Round the front foot of a delivery robot's white base runs a grey strip, which finishes the shell's lower edge. Heights are from the floor. The shell ends at 41 mm and has a recess 2.6 mm deep from there up to 56 mm. Its skin is a barrel about the robot's vertical axis, roughly 234 mm in radius at 47 mm height. The strip runs between two side trims that end 85 mm ahead of the robot's middle. Bumper brackets pass beneath with their tops at 36.5 mm. The bumper they carry runs round in front of the strip, from 24.5 to 53.5 mm high and 239 mm in radius on its inside, and comes off downward. Two screws enter the shell level, 20 mm either side of the nose and 48 mm high, through wells 8.5 mm across. Shoes and mops touch it. One is needed per robot, 1,000 a year.

Making the strip a part of its own gives a clean colour line without masking the shell for a second paint. It is moulded in ABS, painted grey and bonded into the recess.

A thickness of 2.5 mm leaves 0.1 mm for adhesive and brings the face flush. The top edge stops at 55.7 mm, and each end 0.3 mm short of the side trims, so the seams look alike all round.

The lower edge is at 38 mm. It hangs 3 mm below the shell and hides its edge, and still clears the bumper brackets by 1.5 mm. Once the bumper is off, two 8.8 mm holes let a driver reach the shell's screws, so the strip stays bonded on when the shell comes off. The gate is on the top edge.

CAD program (CadQuery, mm):

```python
"""Front trim."""

import math
import cadquery as cq

SIDES = (-1, 1)  # left, right
TRIM_WALL = 2.5
GAP = 0.3
BASE_R, BELLY_Z, BASE_CROWN = 250, 185, 600
BASE_Z = 38
TRIM_TOP = 56
SURROUND_FOOT = 85
FRONT_BOSS = (223, 20, 48)
LOW_SEAT_D = 8.5


def skin(depth, z):
    """The point (r, z) that lies depth under the base's skin at height z."""
    return (BASE_R - BASE_CROWN + math.sqrt((BASE_CROWN - depth) ** 2 - (z - BELLY_Z) ** 2), z)


strip = (
    cq.Workplane("XZ")
    .moveTo(*skin(0, BASE_Z))
    .threePointArc(skin(0, 47), skin(0, TRIM_TOP - GAP))
    .lineTo(*skin(TRIM_WALL, TRIM_TOP - 0.1 - GAP))
    .threePointArc(skin(TRIM_WALL, 47), skin(TRIM_WALL, BASE_Z + 0.1))
    .close()
    .revolve(160, (0, 0, 0), (0, 1, 0))
    .rotate((0, 0, 0), (0, 0, 1), 100)
)

ends = (
    cq.Workplane("YZ", origin=(-(SURROUND_FOOT + GAP), 0, 0))
    .rect(600, 200)
    .extrude(100)
)

holes = (
    cq.Workplane("YZ")
    .pushPoints([(s * FRONT_BOSS[1], FRONT_BOSS[2]) for s in SIDES])
    .circle((LOW_SEAT_D + GAP) / 2)
    .extrude(-600)
)

trim = strip.cut(ends).cut(holes)

result = trim
```
